The last joint of a robot is driven by a thin shaft inside a rotating tube. For quick wrist changes that shaft is split, and this is the wrist's half.

Positions are from the mitre gears' apex, going back towards the elbow. The mitre gear's bore, near 12 mm, runs from 14.3 to 30 mm. The tube reaches from 32 to 328 mm and holds two needle bearings for a 12 mm shaft, centred at 37 and 319 mm, which run directly on your part. A 3 mm wide shaft seal in the tube, from 324 to 327 mm, runs on your part too. A 2 mm bronze thrust washer lies against each end of the tube, and a 1.2 mm hardened support washer behind the rear one. The elbow's half ends at 358 mm; a sliding sleeve that passes over both ends will couple the two.

Torque peaks at 13.4 N m, reversing, at up to 2,100 rpm in grease. 150 a year.

Needles and a seal run directly on the shaft, so it needs hard, ground tracks. Bright C45 bar can be induction-hardened just there and on the spline, and stays tough elsewhere. It is ground to 11.995 mm.

The shaft is 345 mm long, from 11 to 356 mm, which leaves 2 mm to the other half. Its rear end has a hobbed spline, 21 teeth of module 0.5 and 14 mm long. At 11.5 mm over the teeth it is smaller than the shaft, so washers and bearings pass over it.

In front of the spline is a neck of about 9.2 mm where the hob runs out. It is the weakest place: 13,400 / 153 = 88 MPa of shear.

The mitre gear is pressed on, with a key as backup, because the torque reverses. One circlip groove lies in front of the gear and one behind the rear thrust washer and its support washer. Between them they hold the shaft lengthways in the tube.

Over 282 mm between bearings, a 12 mm shaft whirls near 18,000 rpm, far above its speed.

CAD program (CadQuery, mm):

```python
"""J6 stub. z runs forward, from the elbow to the wrist; the mitre gears' apex is at z = 950."""

import math
import cadquery as cq

D = 12
KEY_WIDTH, KEY_SUNK, KEY_LENGTH = 4, 2.5, 12  # DIN 6885
CLIP_GROOVE, CLIP_THICK = 11.5, 1  # DIN 471
LEAD_IN = 0.5


def polar(radius, angle):
    return radius * math.cos(math.radians(angle)), radius * math.sin(math.radians(angle))


FOREARM = 950
BACKLASH = 0.05
MODULE, TEETH, FACE, LENGTH = 0.5, 21, 14, 22  # the shaft's spline
THRUST = (12, 20, 2)
SUPPORT, END_FLOAT = (12, 18, 1.2), 0.1  # a hardened washer between the rear thrust washer and its circlip; the play lengthways
THRUST_PACK = THRUST[2] + SUPPORT[2] + END_FLOAT
RACEWAY = 11.995
SPLIT_X = 593
STUB_START = 622

START, END = SPLIT_X + 1, FOREARM - 11
KEY_MIDDLE = 927
CLIPS = (STUB_START - THRUST_PACK - CLIP_THICK, FOREARM - 14.25)


def half_tooth(module, teeth, radius, thinned):
    """Half the angle that a 20 degree involute tooth takes up at this radius."""
    pressure = math.radians(20)
    roll = math.acos(min(module * teeth / 2 * math.cos(pressure) / radius, 1))
    return math.degrees((math.pi / 2 - thinned) / teeth + math.tan(pressure) - pressure - math.tan(roll) + roll)


def spline_gaps(start):
    """A ring around the teeth, to be cut from the shaft."""
    radii = [MODULE * (TEETH / 2 + h) for h in (-1.25, -0.8, -0.3, 0.3, 1)]
    halves = [half_tooth(MODULE, TEETH, r, BACKLASH) for r in radii]
    step = 360 / TEETH
    gaps = cq.Workplane("XY", origin=(0, 0, start)).circle(D).moveTo(*polar(radii[0], -halves[0]))
    for k in range(TEETH):
        middle = k * step
        rise = [polar(r, middle - half) for r, half in zip(radii, halves)]
        fall = [polar(r, middle + half) for r, half in zip(radii, halves)][::-1]
        gaps = (
            gaps.spline(rise[1:], includeCurrent=True)
            .threePointArc(polar(radii[-1], middle), fall[0])
            .spline(fall[1:], includeCurrent=True)
            .threePointArc(polar(radii[0], middle + step / 2), polar(radii[0], middle + step - halves[0]))
        )
    return gaps.close().extrude(FACE)


def clip_groove(z):
    return cq.Workplane("XY", origin=(0, 0, z - 0.05)).circle(D).circle(CLIP_GROOVE / 2).extrude(CLIP_THICK + 0.1)


# The radii over the teeth, of the neck and of the raceway
tip = MODULE * (TEETH + 2) / 2
neck = round(MODULE * (TEETH - 2.7), 1) / 2
race = RACEWAY / 2
face_end, neck_end = START + FACE, START + LENGTH

result = (
    cq.Workplane("XZ")
    .polyline([
        (0, START),
        (tip - LEAD_IN, START),
        (tip, START + LEAD_IN),
        (tip, face_end - LEAD_IN),
        (tip - LEAD_IN, face_end),
        (neck, face_end),
        (neck, neck_end),
        (race - LEAD_IN, neck_end),
        (race, neck_end + LEAD_IN),
        (race, END - LEAD_IN),
        (race - LEAD_IN, END),
        (0, END),
    ])
    .close()
    .revolve(360, (0, 0, 0), (0, 1, 0))
    .cut(spline_gaps(START))
)

keyway = (
    cq.Workplane("YZ", origin=(D / 2 - KEY_SUNK, 0, KEY_MIDDLE))
    .slot2D(KEY_LENGTH, KEY_WIDTH, 90)
    .extrude(D)
)
result = result.cut(keyway)

for z in CLIPS:
    result = result.cut(clip_groove(z))
```
